The work table of a glue robot rides fore and aft on a saddle and carries the fences and the box clamp. 200 a year.

Datum: saddle centre at the top of its cheeks; x right, y rearwards, mm.
- Saddle: cheeks x 68 to 78 each side, y ±40. M5 threads at (±73, ±30), 4 mm dowels standing 6 mm up at (±73, 0). A fixed cover passes 10 mm below.
- Rear fence: back edge y 82; M4 at x -88, -72 and 55, in rows y 76.5 and 40.5.
- Side fence: x 80 to 89, y -107 to 45; M4 at (84.5, -95) and (84.5, 7).
- Clamp cylinder: 86 x 41, pointing 45 degrees rearward and right; tail centre (-140.8, -190.8); M3 at (-135.2, -161.1) and (-111.1, -185.2).
- Columns stand at x ±170; keep x over 110 clear for push buttons.

Load: 10 kg on the main area, 31 N clamp thrust. Glue drips.

The fences sit on a plain rectangle, 247 x 190 mm. Only the clamp needs to reach further forward, so I add a 107 mm wide, 100 mm long ear at the front left rather than lengthening the whole plate. Its outer corner is cut at 45 degrees, parallel to the cylinder's tail and about 1 mm outside it.

It is one 10 mm plate of 6061, milled and anodised, about 1.5 kg. With 100 N at the main front edge, 68 mm beyond the saddle, it sags 100 x 68³/(3 x 69,000 x 20,600) = 0.007 mm. The left edge stands further out, 78 mm, and is held along only the cheek's 80 mm: there the same load sags it about 100 x 78³/(3 x 69,000 x 6,670) = 0.034 mm, still far less than the thickness of a glue bead.

The M5 heads sink 5.5 mm, so nothing stands above the work surface. Dowel holes are reamed 4.03 mm, to slip over the pins and return the table to the same place. The fence and cylinder threads go straight into the plate. Three columns of M4 threads in two rows let a slotted fence shift for other boxes. Top, holes and outline are cut in one set-up, which keeps the threads and edges square to the dowels. The screws alone don't square the fences: M4 in 4.5 mm holes lets the side fence turn by 0.5 mm in 102. So set the rear fence parallel to the table's rear edge, and the side fence 2 mm inside the right edge, before tightening them.

The part in CadQuery (millimetres):

```python
"""Table. The solid's x and y run from the brief's datum, but its z = 0 is the top face, 10 mm above that datum. The y sizes below are the machine's, 15 mm more than the brief's."""

import cadquery as cq

SIDES = (-1, 1)
CLEARANCE = {3: 3.4, 4: 4.5, 5: 5.5, 6: 6.6}
COUNTERBORE = {3: 6.5, 4: 8, 5: 9.5, 6: 11}
DOWEL_FREE = 4.03
LEAD_IN = 0.5
TABLE_Y = 15
SADDLE_X = 78
CHEEK_T = 10
TABLE_TOP, TABLE_T = 180, 10
TABLE_X, TABLE_EDGES, EAR_FRONT, EAR_RIGHT, EAR_CHAMFER = (-156, 91), (-93, 97), -193, -49, 31
TABLE_SCREWS = [(s * (SADDLE_X - CHEEK_T / 2), TABLE_Y + t * 30) for s in SIDES for t in SIDES]
TABLE_DOWELS = [(s * (SADDLE_X - CHEEK_T / 2), TABLE_Y) for s in SIDES]
BOX_X = (-27, 44)
BOX_Y = (-62, 85)
FENCE_HOLE_X = (-88, -72, 55)
FENCE_ROWS = (91.5, 55.5)
SIDE_FENCE_X = (80, 89)
SIDE_FENCE_SCREWS = [(sum(SIDE_FENCE_X) / 2, y) for y in (-80, 22)]
CLAMP_ANGLE, CLAMP_REACH = 45, 161  # from the cylinder's tail to the corner of the box
CLAMP = (
    cq.Location((BOX_X[0], BOX_Y[0], TABLE_TOP))
    * cq.Location((0, 0, 0), (0, 0, 1), CLAMP_ANGLE)
    * cq.Location((-CLAMP_REACH, 0, 0))
)
CYLINDER_SCREWS = [(25, s * 17) for s in SIDES]


def point_of(frame, *point):
    return tuple(round(v, 3) for v in (frame * cq.Location(point)).toTuple()[0])


def make_table():
    (left, right), (front, rear) = TABLE_X, TABLE_EDGES
    corners = [
        (right, front),
        (right, rear),
        (left, rear),
        (left, EAR_FRONT + EAR_CHAMFER),
        (left + EAR_CHAMFER, EAR_FRONT),
        (EAR_RIGHT, EAR_FRONT),
        (EAR_RIGHT, front),
    ]
    upright = cq.selectors.ParallelDirSelector(cq.Vector(0, 0, 1))
    inner_corner = cq.selectors.NearestToPointSelector((EAR_RIGHT, front, -TABLE_T / 2))
    table = (
        cq.Workplane("XY")
        .polyline(corners)
        .close()
        .extrude(-TABLE_T)
        .edges(upright - inner_corner)
        .fillet(3)
        .edges(inner_corner)
        .fillet(7)
    )

    table = (
        table.faces(">Z")
        .workplane(origin=(0, 0, 0))
        .pushPoints(TABLE_SCREWS)
        .cboreHole(CLEARANCE[5], COUNTERBORE[5], 5.5)
    )
    # dowel holes, with a lead-in from below, where y runs the other way
    table = (
        table.faces("<Z")
        .workplane(origin=(0, 0, 0))
        .pushPoints([(x, -y) for x, y in TABLE_DOWELS])
        .cskHole(DOWEL_FREE, DOWEL_FREE + 2 * LEAD_IN, 90)
    )
    table = (
        table.faces(">Z")
        .workplane(origin=(0, 0, 0))
        .pushPoints([(x, y) for x in FENCE_HOLE_X for y in FENCE_ROWS] + SIDE_FENCE_SCREWS)
        .hole(4)
    )
    table = (
        table.faces(">Z")
        .workplane(origin=(0, 0, 0))
        .pushPoints([point_of(CLAMP, u, v, 0)[:2] for u, v in CYLINDER_SCREWS])
        .hole(3)
    )
    return table.translate((0, -TABLE_Y, 0))


result = make_table()
```
